This is the foot of a floor-standing welding robot, 1,000 a year. Datum: floor and waist axis, x forward. Four M16 anchors on 260 × 292 and two 10 mm pins at x 148, y ±110 locate it. The turning table's reducer sits at z 168: pilot 126, twelve M10 on 100 from below, grease inlet on the axis, fed by an 8 mm hose from an M8 port in the right wall at x −212, z 116. The table's skirt, bore 300, ends at z 174. A 20 mm cable rolls round the axis at radius 118 and leaves by a rear panel at x −255, held by six M5 at y 0 and ±123, z 20 and 120. A 16 mm stop pin at x −167 is struck at z 160 by 26 kN and must bend 28° sideways. The home sensor's two M4 are at x −243, y 128, z 165 and 181. Load: 1,960 N m about the axis, 2,100 N m tilting. Dusty and damp.

The base must be stiff, and hollow enough for a moving cable. I cast it in ductile iron, foot up, round two cores, and machine only the seats.

A central pedestal with a wall of about 11.7 mm carries the reducer on a 22 mm head. Tilting gives 2,100 N m / 153 cm³ = 14 MPa at the grease hose's hole. That 11 mm hole is drilled straight in through the panel's window. It lies at z 84, so that the drill passes 3.5 mm under the stop pin's boss, which hangs down to z 93; at z 92 it would catch the boss by 4.5 mm. Round the pedestal stands a drum of 288 bore, which leaves a ring about 70 mm wide for the cable. The drum's 4 mm lip reaches up to z 178 inside the table's skirt, 2 mm clear all round, and so keeps dust out without rubbing.

The stop pin is pressed 32 mm deep into its own boss. Above that seat, a slot 40 mm long and 18 deep leaves it room to bend. The foot is 330 square and 22 thick. A cross-shaped relief, 3 mm deep, makes it stand on its corners, and two 6.8 mm drains open into it.

The model, in CadQuery:

```python
"""Base."""

import math
import cadquery as cq

DRAFT = 1.5
PITCH = {3: 0.5, 4: 0.7, 5: 0.8, 6: 1, 8: 1.25, 10: 1.5, 12: 1.5, 25: 1.5}
CYCLOID_80 = {"carrier": 126, "face": 40, "out_circle": 100, "out_bolts": 12}
STOP_PIN = (16, 68)
STOP_WELL = 18
STOP_WELL_W = 18
BUFFER_H = 18
FOOT, FOOT_H, FOOT_RELIEF = 330, 22, (136, 3)
ANCHOR_SPAN, ANCHOR_D = (260, 292), 18  # for M16
FOOT_DOWELS, FOOT_DOWEL_D = [(148, -110), (148, 110)], 10  # blind H7 holes under the foot
DRUM_D, DRUM_STEP_Z, DRUM_H, DRUM_BORE, DRUM_FLOOR = 319, 144, 172, 288, 15
LIP_D = 296
LIP_Z = 178
DOG_TRACK_D, DOG_TRACK_Z, WAIST_STOP_R = 362, 154, 167
WAIST_WELL, WAIST_STOP_BOSS = 40, (38, 50, 61)  # the room in which the pin bends, and the boss that holds it
DRAINS, DRAIN_D = [(92, 0), (-120, 0)], 6.8  # through the floor into the foot's relief
PEDESTAL_D, PEDESTAL_BORE, PEDESTAL_SEAT = 146, 124, 146
HOSE_Z = 84  # a straight drill from the panel's window passes under the stop pin's boss
GREASE_INLET = (-212, 116)
BOX_WALL = 13
BOX_PLAN = [(-100, 97), (-150, 97, 6), (-180, 145, 8), (-260, 145, 10), (-260, -145, 10), (-180, -145, 8), (-150, -97, 6), (-100, -97)]
BOX_H, BOX_STEP_X, BOX_STEP_H, PANEL_X = 140, -208, 162, -255
BOX_WINDOW = (232, 88)
PANEL_Z = 70
PANEL_SCREWS = [(y, PANEL_Z + z) for y in (-123, 0, 123) for z in (-50, 50)]
BASE_POST, SIDE_RIB = (-254, -234, 108, 128, 192), (-68, -46)
BASE_CLIP_R = 124
BASE_CLIP_ANGLE = 127
EARTH_BOSSES, EARTH_Z = [(-80, -82), (-100, -52)], 20  # for the socket's earth and the panel's bonding lead
TABLE_Z = 174
TABLE_R = 155
WAIST_SEAT_Z = 208
TRUNK_D = 20
SENSOR_SCREWS = [(-8, 8), (8, 8)]
SENSOR_LEAD = (0, 11)
LEAD_GLAND_AT = (-236, 90)
CENTRE = [(0, 0)]


def level(z, at=(0, 0)):
    """A horizontal workplane at that height."""
    return cq.Workplane("XY", origin=(*at, z))


def polar(r, angle):
    return r * math.cos(math.radians(angle)), r * math.sin(math.radians(angle))


def span(u0, u1, v0, v1, r=0):
    return [(u0, v0, r), (u1, v0, r), (u1, v1, r), (u0, v1, r)]


def oblong(w, h, r=0):
    return span(-w / 2, w / 2, -h / 2, h / 2, r)


def legs(corners):
    """For each corner: its point, the ways to its neighbours, its radius, and 1 if it is convex, else -1."""
    points = [cq.Vector(c[0], c[1]) for c in corners]
    sense = sum(a.cross(b).z for a, b in zip(points, points[1:] + points[:1]))
    for k, (point, corner) in enumerate(zip(points, corners)):
        back, on = (points[k - 1] - point).normalized(), (points[(k + 1) % len(points)] - point).normalized()
        yield point, back, on, corner[2] if len(corner) > 2 else 0, math.copysign(1, on.cross(back).z * sense)


def outline(work, corners, inset=0):
    """Draws a polygon with rounded corners, set in all round by inset."""
    turns = []
    for point, back, on, r, convex in legs(corners):
        half, middle = back.getAngle(on) / 2, (back + on).normalized()
        point, r = point + middle * (convex * inset / math.sin(half)), r and max(r - convex * inset, 1)
        turns.append((point + back * (r / math.tan(half)), point + middle * (r / math.sin(half) - r), point + on * (r / math.tan(half))))
    work = work.moveTo(turns[0][0].x, turns[0][0].y)
    for turn, following in zip(turns, turns[1:] + turns[:1]):
        if turn[0] != turn[2]:
            work = work.threePointArc(turn[1], turn[2])
        if turn[2] != following[0]:
            work = work.lineTo(following[0].x, following[0].y)
    return work.close()


def pad(work, corners, height, draft):
    """A block on an outline, which narrows by draft."""
    inset = abs(height) * math.tan(math.radians(draft))
    return outline(outline(work, corners).workplane(offset=height), corners, inset).loft(ruled=True)


def turned(profile):
    """Revolves a profile of diameters and heights about the Z axis."""
    section = outline(cq.Workplane("XZ"), [(d / 2, *rest) for d, *rest in profile])
    return section.revolve(360, (0, 0, 0), (0, 1, 0))


def holes(work, points, d, depth):
    return work.pushPoints(points).circle(d / 2).extrude(depth)


def stepped_holes(work, points, d, drill, depth, beyond):
    """Blind holes of one size, with a smaller drill that goes on beyond them. A negative depth runs against the normal."""
    tip = depth + math.copysign(beyond, depth)
    return holes(work, points, d, depth).union(holes(work, points, drill, tip))


def tapped(work, points, size, depth):
    """Blind threads, each with its tap drill two pitches deeper."""
    return stepped_holes(work, points, size, round(size - PITCH[size] + 0.01, 1), depth, 2 * PITCH[size])


def ream_drill(d):
    return round(d - (0.2 if d < 13 else 0.5), 1)


def reamed(work, points, d, depth):
    """Blind H7 holes for pins, each with its drill a little deeper."""
    return stepped_holes(work, points, d, ream_drill(d), depth, 1)


def seat(d, mouth, floor, lead=0.5):
    """A bore for a pilot, bearing or seal, with its lead-in chamfer."""
    return turned([(0, mouth), (d + 2 * lead, mouth), (d, mouth + math.copysign(lead, floor - mouth)), (d, floor), (0, floor)])


PEDESTAL_Z = WAIST_SEAT_Z - CYCLOID_80["face"]
WAIST_STOP = (-WAIST_STOP_R, 0)
WAIST_SENSOR = cq.Plane(origin=(BASE_POST[0] + 3, BASE_POST[3], TABLE_Z - 1), xDir=(0, 0, 1), normal=(0, 1, 0))


def base_skin():
    foot = pad(level(0), oblong(FOOT, FOOT, 14), FOOT_H, DRAFT).faces(">Z").edges().fillet(2)
    box = pad(level(0), BOX_PLAN, BOX_STEP_H, 1.1).faces(">Z").edges().fillet(4)
    step = outline(cq.Workplane("XZ"), [(-300, BOX_H), (BOX_STEP_X, BOX_H, 5), (BOX_STEP_X + 3, 200), (-300, 200)]).extrude(160, both=True)
    rib = pad(level(FOOT_H - 2), span(*SIDE_RIB, 120, DRUM_D / 2, 6), BOX_STEP_H - FOOT_H + 2, 1.1)
    dog_track = turned([(0, DOG_TRACK_Z), (DOG_TRACK_D, DOG_TRACK_Z, 2), (DOG_TRACK_D + 6, DRUM_H), (0, DRUM_H)])
    drum = turned([(0, 5), (DRUM_D + 6, 5), (DRUM_D + 6, FOOT_H - 1.5), (DRUM_D, FOOT_H + 1, 4), (DRUM_D - 5, DRUM_STEP_Z, 2),
                   (2 * TABLE_R - 2, DRUM_STEP_Z + 1), (2 * TABLE_R - 3.5, LIP_Z), (0, LIP_Z)])
    post = pad(level(BOX_H - 2), span(BASE_POST[0], BASE_POST[1], BASE_POST[2], BASE_POST[3] + 3, 4), BASE_POST[4] - BOX_H + 2, 1.1)
    post = post.faces(">Z").edges().fillet(2)
    relief = [(-FOOT_RELIEF[0] / 2 - 2, -1), (-FOOT_RELIEF[0] / 2, FOOT_RELIEF[1]), (FOOT_RELIEF[0] / 2, FOOT_RELIEF[1]), (FOOT_RELIEF[0] / 2 + 2, -1)]
    pedestal_bore = turned([(0, 0), (PEDESTAL_BORE + 9, 0), (PEDESTAL_BORE, PEDESTAL_SEAT - 1.5, 3), (0, PEDESTAL_SEAT - 1.5)])
    return (
        foot.union(box)
        .cut(step)
        .union(rib)
        .cut(dog_track)
        .union(drum)
        .union(post)
        .cut(outline(cq.Workplane("YZ", origin=(-270, 0, 0)), relief).extrude(440))
        .cut(outline(cq.Workplane("XZ"), relief).extrude(170, both=True))
        .cut(pedestal_bore)
    )


def base_room():
    """The ring in which the harness rolls round the pedestal, and the connector box behind it"""
    ring = turned([(PEDESTAL_D + 9, DRUM_FLOOR, 5), (DRUM_BORE, DRUM_FLOOR, 13), (DRUM_BORE, LIP_Z + 12), (0, LIP_Z + 12), (0, TABLE_Z), (PEDESTAL_D, TABLE_Z)])
    box = outline(level(DRUM_FLOOR), BOX_PLAN, BOX_WALL).extrude(BOX_H - 11 - DRUM_FLOOR)
    stop_boss = pad(level(DOG_TRACK_Z - 20, WAIST_STOP), oblong(*WAIST_STOP_BOSS[:2], 16), 20 - WAIST_STOP_BOSS[2], 3)
    window = outline(cq.Workplane("YZ", origin=(PANEL_X + 20, 0, PANEL_Z)), oblong(*BOX_WINDOW, 8)).extrude(-30)
    earth_h = EARTH_Z + 2 - DRUM_FLOOR
    earth_boss = cq.Solid.makeCone(9, 9 - earth_h * math.tan(math.radians(5)), earth_h)
    earth_bosses = level(DRUM_FLOOR).pushPoints(EARTH_BOSSES).eachpoint(lambda loc: earth_boss.moved(loc), True)
    return ring.union(box).cut(stop_boss).union(window).cut(earth_bosses)


unit = CYCLOID_80
base = base_skin().cut(base_room())

# the pedestal's top and the drum's lip
base = (
    base.cut(holes(level(PEDESTAL_Z + 2), CENTRE, PEDESTAL_D + 10, LIP_Z - PEDESTAL_Z - 2))
    .cut(turned(span(LIP_D, DRUM_D, DRUM_H, LIP_Z)))
    .cut(seat(unit["carrier"], PEDESTAL_Z + 2, PEDESTAL_Z))
)
out_bolts = (unit["out_circle"] / 2, 180 / unit["out_bolts"], 360, unit["out_bolts"])
base = (
    base.cut(level(PEDESTAL_SEAT).polarArray(*out_bolts).circle(11 / 2).extrude(PEDESTAL_Z - PEDESTAL_SEAT))
    .cut(level(PEDESTAL_SEAT - 3).polarArray(*out_bolts).circle(17.5 / 2).extrude(3))
    .cut(holes(level(PEDESTAL_SEAT - 3), CENTRE, 8, PEDESTAL_Z - PEDESTAL_SEAT + 3))  # grease port
    .cut(holes(cq.Workplane("YZ", origin=(-50, 0, 0)), [(0, HOSE_Z)], 11, -30))
    .cut(holes(cq.Workplane("XZ", origin=(GREASE_INLET[0], -BOX_PLAN[3][1], GREASE_INLET[1])), CENTRE, 8, -BOX_WALL))
)

# the stop pin's seat, and the well above it into which the pin can bend
base = (
    base.cut(outline(level(DOG_TRACK_Z, WAIST_STOP), oblong(STOP_WELL_W, WAIST_WELL, 8)).extrude(-STOP_WELL))
    .cut(reamed(level(DOG_TRACK_Z - STOP_WELL, WAIST_STOP), CENTRE, STOP_PIN[0], STOP_WELL + BUFFER_H - STOP_PIN[1]))
)

# the foot
base = (
    base.cut(holes(level(0), DRAINS, DRAIN_D, DRUM_FLOOR))
    .cut(reamed(level(0), FOOT_DOWELS, FOOT_DOWEL_D, 12))
    .cut(level(0).rarray(*ANCHOR_SPAN, 2, 2).circle(ANCHOR_D / 2).extrude(FOOT_H))
)

# the panel's face, the harness clip and the earths
panel = cq.Workplane("YZ", origin=(PANEL_X, 0, 0))
base = (
    base.cut(outline(panel, span(-160, 160, -1, 200)).extrude(-20))
    .cut(tapped(panel, PANEL_SCREWS, 5, 9))
    .cut(holes(level(0), [polar(BASE_CLIP_R - TRUNK_D / 2 - 9, BASE_CLIP_ANGLE)], 5, DRUM_FLOOR))
    .cut(holes(level(0), EARTH_BOSSES, 5, EARTH_Z))
    .cut(holes(level(EARTH_Z), EARTH_BOSSES, 22, 3))  # bare spot faces for the earth lugs
)

# the waist sensor's post
base = (
    base.cut(outline(cq.Workplane("XZ", origin=(0, BASE_POST[3] + 5, 0)), span(-270, BASE_POST[1] + 5, BOX_H + 14, 200)).extrude(5))
    .cut(tapped(cq.Workplane(WAIST_SENSOR), SENSOR_SCREWS, 4, -10))
    .cut(holes(cq.Workplane(WAIST_SENSOR), [SENSOR_LEAD], 5.5, -25))
    .cut(holes(level(BOX_H), [LEAD_GLAND_AT], 12, -12))
)

result = base
```
